A folding rotor blade needs a piece between its root and the hinge on the rotor's yoke. Sizes are from the hinge axis, with the blade level.

The yoke's fork is 10.7 mm wide and carries a 4 mm hinge bolt. Two flanged bushes go with it: 5.5 mm outside, 5 long, flange 9 × 0.75. The fork's end face stands upright 6 mm behind the axis and is 10 to 12 mm high, with an 8 mm bore in its middle. The blade's root is a flat tongue, 4 mm thick and 16 wide, that starts 9 mm out; its M3 bolt stands upright at 16.5 mm, and the aerofoil begins at 21.5.

At 5,600 rpm the blade pulls with 620 N. It must hang straight down at rest, where a fixed cover comes within 6 mm of the hinge's vertical, and must stop firmly at 16° above level. It works in rain and dust. The quantity is 600 a year.

Pull and travel shape this piece. The eye is 9 mm wide, so that with two flanges it fills 10.5 of the fork's 10.7 mm. The top of its back is cut flat at a slant of 16°: when the blade reaches its stop, this heel lies flat on the fork's face, on both sides of the bore, instead of on an edge. The lower back corner is rounded to 4.5 mm and stays within 5.6 mm of the axis, so it clears the face as the blade folds down.

A slot of 4.1 mm takes the root between two cheeks of 1.7 mm. They widen to a round nose of 11 mm, because the bolt hole weakens them there: 620 / (2 × 1.7 × 7.9) = 23 MPa. The body is 7.5 mm thick, which leaves room for a thin nut beside the cover.

It is milled from 7075 lying on its side. Side profile, slot and hinge hole come from one set-up, so that the hole is parallel to the slot's faces.

The model, in CadQuery:

```python
"""Blade grip."""

import math
import cadquery as cq

KNUCKLE_R = 4.5
FORK_ROOT = 6
GRIP_W, GRIP_T, GRIP_L, GRIP_NOSE_R, GRIP_NECK_X = 9, 7.5, 22, 5.5, 7  # it thins from its eye, and widens into a round nose
BUSH_OD = 5.5
ROOT_X = 9
ROOT_T = 4
ROOT_BOLT_X = GRIP_L - GRIP_NOSE_R
FLAP_STOP = 16  # above level: a blade cones 3 degrees, and flaps 6 more under full cyclic and 4.5 in fast flight

HEEL = [((z * math.sin(math.radians(FLAP_STOP)) - FORK_ROOT) / math.cos(math.radians(FLAP_STOP)), z) for z in (KNUCKLE_R, KNUCKLE_R / 2)]
GRIP_HEEL = -HEEL[1][0]


def grip_side():
    width = GRIP_NOSE_R + 1
    side = (
        cq.Workplane("XZ")
        .polyline([*HEEL, (-GRIP_HEEL, -KNUCKLE_R), (2, -KNUCKLE_R), (GRIP_NECK_X, -GRIP_T / 2), (GRIP_L, -GRIP_T / 2), (GRIP_L, GRIP_T / 2), (GRIP_NECK_X, GRIP_T / 2), (2, KNUCKLE_R)])
        .close()
        .extrude(width, both=True)
    )
    side = side.edges("|Y").edges("<X").edges("<Z").fillet(KNUCKLE_R)
    neck = cq.selectors.BoxSelector((1, -width, -KNUCKLE_R - 1), (GRIP_NECK_X + 1, width, KNUCKLE_R + 1))
    side = side.edges("|Y").edges(neck).fillet(6)
    slot = (
        cq.Workplane("XZ")
        .center(GRIP_L, 0)
        .slot2D(2 * (GRIP_L - ROOT_X + ROOT_T / 2 + 0.2), ROOT_T + 0.1)
        .extrude(width + 1, both=True)
    )
    return side.cut(slot)


def grip_plan():
    height = KNUCKLE_R + 1
    plan = (
        cq.Workplane("XY")
        .moveTo(-GRIP_HEEL - 1, GRIP_W / 2)
        .lineTo(GRIP_NECK_X, GRIP_W / 2)
        .lineTo(ROOT_BOLT_X - 3, GRIP_NOSE_R)
        .lineTo(ROOT_BOLT_X, GRIP_NOSE_R)
        .threePointArc((GRIP_L, 0), (ROOT_BOLT_X, -GRIP_NOSE_R))
        .lineTo(ROOT_BOLT_X - 3, -GRIP_NOSE_R)
        .lineTo(GRIP_NECK_X, -GRIP_W / 2)
        .lineTo(-GRIP_HEEL - 1, -GRIP_W / 2)
        .close()
        .extrude(height, both=True)
    )
    flare = cq.selectors.BoxSelector((GRIP_NECK_X - 1, -GRIP_W, -height), (ROOT_BOLT_X - 2, GRIP_W, height))
    return plan.edges("|Z").edges(flare).fillet(10)


def make_blade_grip():
    """Its slanted heel lies flat against the yoke when the blade has risen to its stop."""
    return (
        grip_side()
        .intersect(grip_plan())
        .copyWorkplane(cq.Workplane("XZ", origin=(0, -GRIP_W / 2, 0)))
        .pushPoints([(0, 0)])
        .hole(BUSH_OD)
        .copyWorkplane(cq.Workplane("XY", origin=(0, 0, GRIP_T / 2)))
        .pushPoints([(ROOT_BOLT_X, 0)])
        .hole(3.1)
    )


result = make_blade_grip()
```
